The rear wall of an outdoor robot, 3 mm thick and nearly flat, has a 50 mm round hole in which a key switch and a charge socket must sit sheltered, so that neither they nor a key left in the switch gets knocked. The switch has an M16 thread, an 18 mm head and a nut 19 mm across flats; the socket has an M12 thread, a 15 mm head that stands 8 mm high and a nut 15 across flats, and both reach 28 mm behind their panel. About 95 mm is free behind the wall, where drips may run down and must not reach the terminals; 50 pieces cover a year.

With a little draft, a plain mould in two halves could form the cup and the roof behind it, but 50 pieces a year would not pay for one, so it is printed in nylon powder, black, and bonded in. Its body is 49.6 mm across, which leaves 0.2 mm all round for adhesive, and a lip 56.6 mm across covers the cut edge and stands only 1 mm proud.

The floor lies 28 mm deep, so 20 mm remain in front of the socket's cap. The two holes are 21 mm apart, switch above socket. The nuts' corners need 19.6 mm between centres at worst, so both can be turned.

Behind the floor, an arch 2 mm thick reaches back 31 mm over the upper part of the switch. That is past the 28 mm bodies, so drips run round the terminals. With it the part reaches 61 mm in from the skin, well inside the free room.

The part in FreeCAD (millimetres):

```python
"""Switch cup. The wall's outer skin is z = 0; z points out of the robot and y up, so DOWN leads inward."""

import FreeCAD as App
import Part
from FreeCAD import Vector

CUP_D = (50, 90)
CUP_DEPTH = (28, 21)
SWITCH_UP = 9
SOCKET_UP = -12
PANEL_DEPTH = 28
DOWN = Vector(0, 0, -1)


def drilled(part, d, depth, places):
    """Holes in the part, each down the z axis of its place."""
    return part.cut([Part.makeCylinder(d / 2, depth, Vector(*place), DOWN) for place in places])


def spun(points):
    """Revolves a (radius, z) outline."""
    outline = [Vector(x, 0, z) for x, z in points]
    half = Part.Face(Part.makePolygon(outline + outline[:1]))
    return half.revolve(Vector(0, 0, 0), Vector(0, 0, 1), 360)


def cup_roof(r, depth):
    """It keeps drips from the terminals behind the open cup."""
    length = PANEL_DEPTH + 4
    top = Vector(0, 0, -depth - 1)
    ring = Part.makeCylinder(r, length, top, DOWN).cut(Part.makeCylinder(r - 2, length, top, DOWN))
    upper = Part.makeBox(2 * r + 2, r, length + 2, Vector(-r - 1, r / 3, -depth - length - 2))
    return ring.common(upper)


r, depth = CUP_D[0] / 2 - 0.2, CUP_DEPTH[0]
cup = spun([(0, -depth), (r - 2, -depth), (r - 2, 0), (r - 1, 1), (r + 2.5, 1), (r + 3.5, -0.2), (r, -0.2), (r, -depth - 1),
    (r - 1, -depth - 2), (0, -depth - 2)])
cup = cup.fuse(cup_roof(r - 0.5, depth)).removeSplitter()
cup = drilled(cup, 16.2, depth + 3, [(0, SWITCH_UP, 0)])
cup = drilled(cup, 12.2, depth + 3, [(0, SOCKET_UP, 0)])

result = cup
Part.show(result)
```
